This is the armour piece on the right hip of a standing robot figure. It is painted in each client's colour, so it must be a separate piece.

Datum: the centre line of the leg post, with heights from the deck. The post is a 30 mm square tube running straight through, with a 3.3 mm hole in its rear face at 612 mm. The guard slides down over it.

Below, the thigh shell ends at 568 mm. It reaches 70 mm outward, 52 inward, 69 forward and 57 back. Above, the pelvis underside rises from 651 mm at 56 inward to 684 mm at 58 outward, then runs level. The pelvis's middle hangs down between the legs to 565 mm; its side is 56 mm inward at the top and 57 at the bottom.

No fixing may show from the front. Visitors will knock it. Indoors, 50 a year.

A hollow, faceted piece at 50 a year doesn't pay for a mould, so it is printed in PA12 with 2 mm walls.

At its foot it stands proud of the thigh by 8 mm outside, 3 inside, 10 in front and 8 behind, which hides the joint. It swells to 97 mm outward at 606 mm. The top is cut at 16°, parallel to the pelvis, with a gap of 2 to 3.5 mm so that painted edges don't rub. The inner face is upright, 55 mm inward, and clears the pelvis's middle by only 1 to 2 mm, of which the guard's play on the post can take 0.25 mm.

Floor and roof each have an opening of 30.5 × 30.5 mm. The square post keeps the guard from turning, and the same openings let loose powder out. At 612 mm a 13 mm boss reaches from the rear wall to the post. A tapping screw goes in from behind, its head sunk in a 9 mm well. A low 52 mm disc marks the outer face.

The part in CadQuery (millimetres):

```python
"""Hip guard right. The origin is at deck height, 5 mm in front of the post's centre line; -y is forward and, in the mirrored result, -x is outward."""

import math
import cadquery as cq

WALL = 2  # of the sintered shells
CLEAR = {3: 3.4, 4: 4.5, 5: 5.5, 6: 6.6, 8: 9, 10: 11}  # ISO 273 medium holes
POST = 30
POST_Y = 5
HIP = [(568, -55, 78, -74, 70, (36, 24), (32, 22)), (606, -55, 97, -88, 86, (44, 30), (40, 28)), (666, -55, 82, -84, 82, (38, 30), (34, 28)), (682, -55, 68, -70, 66, (30, 22), (28, 22))]
HIP_TOP, HIP_SLANT, HIP_DISC = (56, 680), 16, 52
LEG_SCREWS = (104, 352, 612)


def rod(d, y, length):
    """A rod that runs rearward from y, at the height of the guard's screw."""
    return cq.Workplane("XZ", origin=(0, y, LEG_SCREWS[2])).circle(d / 2).extrude(-length)


def octagon(z, x0, x1, y0, y1, front, rear, corner):
    (a, b), (c, d) = front, rear
    points = [(x0 + a, y0), (x1 - a, y0), (x1, y0 + b), (x1, y1 - d), (x1 - c, y1), (x0 + c, y1), (x0, y1 - d), (x0, y0 + b)]
    wire = cq.Wire.makePolygon([cq.Vector(x, y, z) for x, y in points], close=True)
    return wire.fillet2D(corner, wire.Vertices())


def faceted(rows, corner=5):
    """An armour body: flat facets between its rows, with soft upright edges."""
    return cq.Workplane(obj=cq.Solid.makeLoft([octagon(*row, corner) for row in rows], True))


def row_at(rows, z):
    a, b = next((a, b) for a, b in zip(rows, rows[1:]) if z <= b[0])
    mix = lambda p, q: tuple(map(mix, p, q)) if isinstance(p, tuple) else p + (q - p) * (z - a[0]) / (b[0] - a[0])
    return mix(a, b)


def faceted_room(rows, corner):
    """The room in such a body, between a floor and a roof."""
    slope = lambda a, b, i: abs(b[i] - a[i]) / (b[0] - a[0])
    inner = []
    for z in (rows[0][0] + WALL, *(r[0] for r in rows[1:-1]), rows[-1][0] - WALL):
        row, near = row_at(rows, z), [(a, b) for a, b in zip(rows, rows[1:]) if a[0] - 2 <= z <= b[0] + 2]
        sides = [row[i] + (1 if i % 2 else -1) * WALL * math.hypot(1, max(slope(a, b, i) for a, b in near)) for i in range(1, 5)]
        inner.append((z, *sides, *(tuple(v - WALL / 2 for v in pair) for pair in row[5:])))
    return faceted(inner, corner)


# The outer body, with its slanted top and the disc on its outward facet
slant = math.radians(HIP_SLANT)
top = cq.Workplane(cq.Plane((HIP_TOP[0], 0, HIP_TOP[1]), (0, 1, 0), (-math.sin(slant), 0, math.cos(slant))))
low, high = (cq.Vector(row[2], 0, row[0]) for row in HIP[1:3])
out = cq.Vector(0, 1, 0).cross(high - low).normalized()
disc = (
    cq.Workplane("XY", origin=(0, 0, -1))
    .circle(HIP_DISC / 2)
    .extrude(4.5)
    .faces(">Z")
    .chamfer(1.5)
    .val()
    .moved(cq.Location(cq.Plane((low + high) * 0.5, (0, 1, 0), out)))
)
body = faceted(HIP, 8).cut(top.rect(400, 400).extrude(100)).union(cq.Workplane(obj=disc))

# The room, in which a boss reaches the post from behind
boss_y = POST_Y + POST / 2
room = (
    faceted_room(HIP, corner=6)
    .cut(top.workplane(offset=-WALL).rect(400, 400).extrude(100))
    .cut(rod(13, boss_y, 100))
)
post_room = (
    cq.Workplane("XY")
    .box(POST + 0.5, POST + 0.5, 910, centered=(True, False, False))
    .translate((0, POST_Y - POST / 2 - 0.5, -10))
)

# The screw's hole from the boss's end, and the well for its head
guard = (
    body.cut(room)
    .cut(post_room)
    .cut(rod(CLEAR[4], boss_y - 1, 5))
    .cut(rod(9, boss_y + 3, 150))
)

result = guard.mirror("YZ")
```
